- Joins a drone's landing leg to the middle of its skid.
- Datum: where the two axes cross, at right angles. The floor is 13 mm below.
- Leg: 18 x 1 mm tube, leaning 20° inward as it rises, its end 12 mm up its axis, with a 3.4 mm cross hole 8 mm from that end, square to the skid. It must come out again with hand tools.
- Skid: 16 x 1 mm tube, level, with a 3.1 mm cross hole at its middle.
- A folded motor unit hangs outside the leg. Its flat underside is upright, 7.4 mm outboard of the datum, from 43 mm above it.
- Hard level landing: 1,300 N upward on the leg, partly straight from the floor.
- Heel-first landing: 300 N on one end of the skid, 191 mm from the datum.
- Wet grass and grit; 600 a year.

The heel-first landing decides the size. It twists the joint by 300 N × 191 mm = 57 N·m. In a bonded sleeve the peak pressure is about 6M/(d × L²), so a sleeve 50 mm long sees 9 MPa, while one of 20 mm would see 54. The sleeve is therefore 50 mm long, bored 16.2 mm, with a 3 mm cross pin.

At 600 a year it is machined from 6061 bar: the leg's socket is turned, the rest milled. The socket is 21 mm outside and 30 mm deep. It stays unbonded, so that a leg can be changed. A 2 mm slit and an M3 pinch screw close it on the tube, and an M3 cross bolt keeps the skid square.

The ear for the pinch screw is only on the upper 13 mm and reaches 17 mm from the leg's axis, which leaves about 5 mm to the folded motor unit. The sleeve is 19 mm across, so it hangs 3.5 mm above the floor and lands only when the skid sags.

The part in CadQuery (millimetres):

```python
"""Tee, from where the two axes cross: Z runs up the leg, so it leans 20° from upright, Y along the skid, and +X to the outboard side."""

import math
import cadquery as cq

LEAD_IN = 0.4
GLUE_GAP = 0.2
CLEAR = {2: 2.1, 2.5: 2.9, 3: 3.4, 4: 4.5}
DOWEL_D = 3
PRESS = 0.02
SLIP = 0.1
SKID_D = 16
LEG_D = 18
TEE_D, TEE_TOP, TEE_SEAT, TEE_BOLT = 21, 42, 12, 20
CROSS_D = 19
CROSS_L = 50
SADDLE_W, SADDLE_TOP, SADDLE_FLARE = 22, 10, 6  # where socket and cross sleeve meet
EAR_X, EAR_W, EAR_Z, EAR_FILLET, EAR_SLIT, PINCH = 17, 10, 29, 3, (2, 24), (13, 35.5)


def turned(*corners):
    """Revolves an outline of (diameter, z) corners about Z."""
    points = [(d / 2, z) for d, z in corners]
    return cq.Workplane("XZ").polyline(points).close().revolve(360, (0, 0), (0, 1))


def polar(r, angle):
    return (r * math.cos(math.radians(angle)), r * math.sin(math.radians(angle)))


def tee_socket():
    bore = LEG_D + SLIP
    return [(bore + 0.6, TEE_TOP), (bore, TEE_TOP - 0.3), (bore, TEE_SEAT)]


def tee_ear():
    """The top of the tee's socket with its clamping ear."""
    height = TEE_TOP - EAR_Z
    plan = cq.Workplane("XY", origin=(0, 0, EAR_Z))
    return (
        plan.circle(TEE_D / 2)
        .extrude(height)
        .union(plan.box(EAR_X, EAR_W, height, centered=(False, True, False)))
        .edges("|Z and (not >X)")
        .fillet(EAR_FILLET + 0.2)
        .edges("|Z and >X")
        .fillet(1)
    )


def saddle_flank(r):
    """The (x, z) ends of the flank that rises from a circle about the skid's axis to the socket."""
    x, z = polar(r, -SADDLE_FLARE)
    return (x, z), (x + (SADDLE_TOP - z) * math.tan(math.radians(SADDLE_FLARE)), SADDLE_TOP)


# A screw draws the slit ear shut on the leg, and a cross bolt keeps the skid square
# The skid is bonded and pinned in a cross sleeve three diameters long: a heel-first landing with 300 N on one end of the skid puts 9 MPa on the bond
(slit, slit_end), (x, z), ((x0, z0), (x1, z1)) = EAR_SLIT, PINCH, saddle_flank(CROSS_D / 2)
sleeve = cq.Workplane("XZ").circle(CROSS_D / 2).extrude(CROSS_L / 2, both=True)
saddle = (
    cq.Workplane("XZ")
    .polyline([(-x0, z0), (x0, z0), (x1, z1), (-x1, z1)])
    .close()
    .extrude(SADDLE_W / 2, both=True)
)
socket = cq.Workplane("XY", origin=(0, 0, SADDLE_TOP)).circle(TEE_D / 2).extrude(EAR_Z - SADDLE_TOP)
tee = sleeve.union(saddle).union(socket).union(tee_ear())

tee = tee.cut(turned((0, TEE_TOP), *tee_socket(), (0, TEE_SEAT)))
tee = tee.cut(
    cq.Workplane("YZ", origin=(0, 0, TEE_TOP))
    .slot2D(2 * (TEE_TOP - slit_end), slit, 90)
    .extrude(EAR_X)
)

pinch = cq.Workplane("XZ", origin=(x, 0, z))
tee = tee.cut(pinch.circle(CLEAR[3] / 2).extrude(EAR_W))
tee = tee.cut(pinch.circle(3 / 2).extrude(-EAR_W))

bore, end, c = SKID_D + GLUE_GAP, CROSS_L / 2, LEAD_IN
tee = tee.cut(
    turned(
        (0, -end), (bore + 2 * c, -end), (bore, c - end), (bore, end - c), (bore + 2 * c, end), (0, end)
    ).rotate((0, 0, 0), (1, 0, 0), 90)
)
tee = tee.cut(cq.Workplane("YZ").circle((DOWEL_D - PRESS) / 2).extrude(TEE_D, both=True))
tee = tee.cut(
    cq.Workplane("YZ", origin=(0, 0, TEE_BOLT)).circle(CLEAR[3] / 2).extrude(TEE_D, both=True)
)

result = tee
```
